- Closes a servo gearbox, holds the upper ends of its three axes and hangs the servo in a chassis. IP67. 1,500 a year.
- Datum: middle of the deck, z = 0. Case 59.5 x 29.5; lip 56.6 x 26.6, corners cut by 5.2, 2.3 high, with 0.8 seal cord at its foot. M2 threads at (±27.25, ±12.25).
- Chassis: opening 60.5 x 30.5, M4 bolts at (±34, ±8), plate top at most 11.7 above the deck.
- Gears, diameter to height: x = -1: 27.1 to 3.6, 23.8 to 13.3. x = -16: 24.4 to 5.5, 16.4 to 9.9, 7.9 to 13. x = 15.75: 24.1 to 10.6.
- Output shaft, 8 thick: bearing 12 x 3.5 from z = 14.3, float 0.1, then a 1.2 O-ring. Horn above z = 22.
- Flanged bushes seat at z = 13.8: 7 across at x = -1, 4.5 at x = -16, both 2.8 long.
- Stop pin, 2.5 thick, radius 9, to z = 13.4; stops at ±93 degrees from +x.
- Stall side loads: 900 N bearing, 930 and 380 N bushes.

Three axes must line up with the deck under loads near 1 kN, so I mill the cover from 6061-T6 and cut the gear rooms and all three seats from below in one set-up. The outside follows, then black anodising.

The rooms step inward with the gears. At the mouth, a 0.64 rebate squeezes the cord by a fifth, and a pocket with 0.05 play locates on the lip. The bearing's shoulder is at z = 17.9, which gives the 0.1 float, so the screws never clamp the bearing. Above it a 10 mm bore squeezes the O-ring.

The stop is an arc slot 3.2 wide at radius 9, its length set so that the pin meets the ends at 93 degrees.

Outside, the body rises in steps: a block, a hump with a 1.4 wall round the upper wheel, a ridge to z = 18.1 over the bushes, and a 13 mm turret to 19.9. The ears are 4 thick with their underside at 6.5, and have 4.5 holes, open to the ends. Corner reliefs at the ears' upper face seat the case screws.

The part in build123d (millimetres):

```python
"""Top cover. Heights count from the underside of the closed servo: the deck, z = 0 in the brief, lies at DECK_Z = 36.3 here."""

import math
from build123d import *

LENGTH, WIDTH, HEIGHT, CORNER_R = 59.5, 29.5, 54.4, 1.5
DECK_Z = 36.3
BREAK, LEAD_IN = 0.2, 0.3
SCREW_X, SCREW_Y = 27.25, 12.25
CASE_SCREWS = [(sx * SCREW_X, sy * SCREW_Y) for sx in (-1, 1) for sy in (-1, 1)]
M2_CLEAR = 2.2
RELIEF = 5
RELIEF_R = 2.2
LIP_L = 56.6
LIP_W = 26.6
LIP_CUT = 5.2
LIP_R = 4.2
LIP_PLAY, REBATE_W, REBATE_H = 0.05, 0.64, 1.1  # the covers squeeze the seals by a fifth
WHEEL_1 = (0.3, 89, -0.4)
PINION_2, WHEEL_3 = (0.4, 17, 0.3), (0.4, 58, -0.3)
PINION_3, OUTPUT_WHEEL = (0.5, 20, 0.4), (0.5, 47, -0.4)
OUTPUT_X = 15.75
CENTRE_X = OUTPUT_X - PINION_3[0] * (PINION_3[1] + OUTPUT_WHEEL[1]) / 2
BELL_X = CENTRE_X - PINION_2[0] * (PINION_2[1] + WHEEL_3[1]) / 2
TRAVEL = 90
OVERTRAVEL = 3
END_FLOAT = 0.1
DRUM_D = 16.4
STOP_PIN_D = 2.5
STOP_R = 9
OUTPUT_Z = 41.3
COLLAR_TOP = 9.3
BEARING_W = 3.5
UPPER_D = 12
SLOT_CLEAR = 0.25
REAM_STOCK = 0.2
REAM_PAST = 0.2
DRILL_PAST = 0.7
GEAR_CLEAR, LOW_ROOM_Z, MID_ROOM_Z, ROOF_Z = 0.3, 42.3, 47.3, 50.1
BLOCK_Z, HUMP_Z, TURRET_Z, TURRET_D, COVER_WALL, NOSE_R, SPINE_R = 48.8, 51.6, 56.2, 13, 1.4, 7, (4.5, 7.5)
EAR_Z, EAR_T, EAR_L, EAR_R = 42.8, 4, 77, 3
MOUNT_X, MOUNT_Y, MOUNT_D, MOUNT_GAP = 34, 8, 4.5, 3.2  # chassis bolts M4 at 68 x 16
STOP_SLOT_W, SEAL_BORE, SEAL_ROOM, SHAFT_HOLE = 3.2, 10, 1.45, 8.3
BUSH_L = 2.8
CENTRE_BUSH_D = 7
BELL_BUSH_D = 4.5
UPPER_BEARING_Z = OUTPUT_Z + COLLAR_TOP
SHOULDER_Z = UPPER_BEARING_Z + BEARING_W + END_FLOAT  # the cover's screws don't load the bearings
UP = (Align.CENTER, Align.CENTER, Align.MIN)


def level(z):
    return Plane.XY.offset(z)


def tip_d(gear):
    module, teeth, shift = gear
    return module * (teeth + 2 + 2 * shift)


def polar(r, degrees):
    return r * math.cos(math.radians(degrees)), r * math.sin(math.radians(degrees))


def lip_outline(grow=0.0, cut=LIP_CUT):
    """The outside of the lips: a rectangle with its corners cut off, clear of the screws."""
    with BuildSketch() as outline:
        Rectangle(LIP_L + 2 * grow, LIP_W + 2 * grow)
        chamfer(outline.vertices(), cut + grow * (2 - math.sqrt(2)))
        fillet(outline.vertices(), LIP_R + grow)
    return outline.sketch


def case_outline():
    with BuildSketch() as outline:
        RectangleRounded(LENGTH, WIDTH, CORNER_R)
    return outline.sketch


def corner_reliefs():
    """Room for the screw heads at the four corners."""
    with BuildSketch() as reliefs:
        with GridLocations(LENGTH, WIDTH, 2, 2):
            RectangleRounded(2 * RELIEF, 2 * RELIEF, RELIEF_R)
    return reliefs.sketch


def belt(*rounds):
    """The outline that a belt takes round circles (x, radius) on the centre line, given from left to right."""
    with BuildSketch() as outline:
        for x, r in rounds:
            with Locations((x, 0)):
                Circle(r)
        for (x0, r0), (x1, r1) in zip(rounds, rounds[1:]):
            u, v = polar(1, math.degrees(math.acos((r0 - r1) / (x1 - x0))))
            Polygon((x0 + r0 * u, -r0 * v), (x1 + r1 * u, -r1 * v), (x1 + r1 * u, r1 * v), (x0 + r0 * u, r0 * v), align=None)
    return outline.sketch


def low_room():
    """Round the lip, gear 1 and the bell's rim."""
    with BuildSketch() as room:
        add(lip_outline(LIP_PLAY))
        with Locations((CENTRE_X, 0)):
            Circle(tip_d(WHEEL_1) / 2 + SLOT_CLEAR)
    return room.sketch


def mid_room():
    """Round the drum and the output gear."""
    r = tip_d(OUTPUT_WHEEL) / 2 + GEAR_CLEAR
    return belt((BELL_X, DRUM_D / 2 + 1), (CENTRE_X, r), (OUTPUT_X, r))


def high_room():
    """Round gear 3, the bell's pinion and the output shaft."""
    with BuildSketch() as room:
        add(belt((BELL_X, NOSE_R - COVER_WALL), (CENTRE_X, tip_d(WHEEL_3) / 2 + GEAR_CLEAR)))
        with Locations((OUTPUT_X, 0)):
            Circle(UPPER_D / 2 + 2 * LEAD_IN)
    return room.sketch


def stop_slot():
    """The arc in which the stop pin swings; its ends are the hard stops."""
    sweep_angle = TRAVEL + OVERTRAVEL - math.degrees((STOP_SLOT_W - STOP_PIN_D) / 2 / STOP_R)
    with BuildSketch() as slot:
        SlotArc(Edge.make_circle(STOP_R, Plane((OUTPUT_X, 0, 0)), -sweep_angle, sweep_angle), STOP_SLOT_W)
    return slot.sketch


def hump():
    return belt((BELL_X, NOSE_R), (CENTRE_X, tip_d(WHEEL_3) / 2 + GEAR_CLEAR + COVER_WALL), (OUTPUT_X, STOP_R + STOP_SLOT_W / 2 + COVER_WALL))


def spine():
    return belt(*zip((BELL_X, OUTPUT_X), SPINE_R))


def ear_outline():
    with BuildSketch() as plate:
        RectangleRounded(EAR_L, WIDTH, EAR_R)
    return plate.sketch


def bolt_gaps():
    """Each bolt hole is open to the end of its ear."""
    with BuildSketch() as gaps:
        with GridLocations(EAR_L, 2 * MOUNT_Y, 2, 2):
            SlotCenterToCenter(EAR_L - 2 * MOUNT_X, MOUNT_GAP)
    return gaps.sketch


with BuildPart() as cover:
    with BuildSketch(level(DECK_Z)):
        add(case_outline())
    extrude(amount=BLOCK_Z - DECK_Z)
    chamfer(cover.edges().group_by(Axis.Z)[-1], LEAD_IN)
    with BuildSketch(level(EAR_Z + EAR_T)):
        add(corner_reliefs())
    extrude(amount=BLOCK_Z - EAR_Z - EAR_T, mode=Mode.SUBTRACT)
    with BuildSketch(level(EAR_Z)):
        add(ear_outline())
        add(bolt_gaps(), mode=Mode.SUBTRACT)
        with GridLocations(2 * MOUNT_X, 2 * MOUNT_Y, 2, 2):
            Circle(MOUNT_D / 2, mode=Mode.SUBTRACT)
    extrude(amount=EAR_T)
    for outline, top in ((hump(), HUMP_Z), (spine(), HEIGHT)):
        with BuildSketch(level(BLOCK_Z)):
            add(outline)
        extrude(amount=top - BLOCK_Z)
        chamfer(cover.edges().group_by(Axis.Z)[-1], LEAD_IN)
    with Locations((OUTPUT_X, 0, HEIGHT)):
        Cylinder(TURRET_D / 2, TURRET_Z - HEIGHT, align=UP)
    chamfer(cover.edges().group_by(Axis.Z)[-1], LEAD_IN)
    # Rooms for the seal, the gears and the stop pin
    for room, top in ((lip_outline(REBATE_W), DECK_Z + REBATE_H), (low_room(), LOW_ROOM_Z), (mid_room(), MID_ROOM_Z), (high_room(), ROOF_Z), (stop_slot(), ROOF_Z)):
        with BuildSketch(level(DECK_Z)):
            add(room)
        extrude(amount=top - DECK_Z, mode=Mode.SUBTRACT)
    chamfer(cover.faces().sort_by(Axis.Z)[0].inner_wires()[0].edges(), BREAK)  # lead-in of the seal
    # Seats of the bearing, the shaft seal and the bushes
    for bore, mouth, top in ((UPPER_D, ROOF_Z, SHOULDER_Z), (SEAL_BORE, SHOULDER_Z, SHOULDER_Z + SEAL_ROOM)):
        with Locations((OUTPUT_X, 0, mouth)):
            Cone(bore / 2 + LEAD_IN, bore / 2, LEAD_IN, align=UP, mode=Mode.SUBTRACT)
            Cylinder(bore / 2, top - mouth, align=UP, mode=Mode.SUBTRACT)
    with Locations((OUTPUT_X, 0, ROOF_Z)):
        Cylinder(SHAFT_HOLE / 2, TURRET_Z - ROOF_Z, align=UP, mode=Mode.SUBTRACT)
    for x, bore in ((CENTRE_X, CENTRE_BUSH_D), (BELL_X, BELL_BUSH_D)):
        with Locations((x, 0, ROOF_Z)):
            Cone(bore / 2 + BREAK, bore / 2, BREAK, align=UP, mode=Mode.SUBTRACT)
            Cylinder(bore / 2, BUSH_L + REAM_PAST, align=UP, mode=Mode.SUBTRACT)
            Cylinder((bore - REAM_STOCK) / 2, BUSH_L + DRILL_PAST, align=UP, mode=Mode.SUBTRACT)
    with Locations([(x, y, DECK_Z) for x, y in CASE_SCREWS]):
        Cylinder(M2_CLEAR / 2, BLOCK_Z - DECK_Z, align=UP, mode=Mode.SUBTRACT)

result = cover.part
```
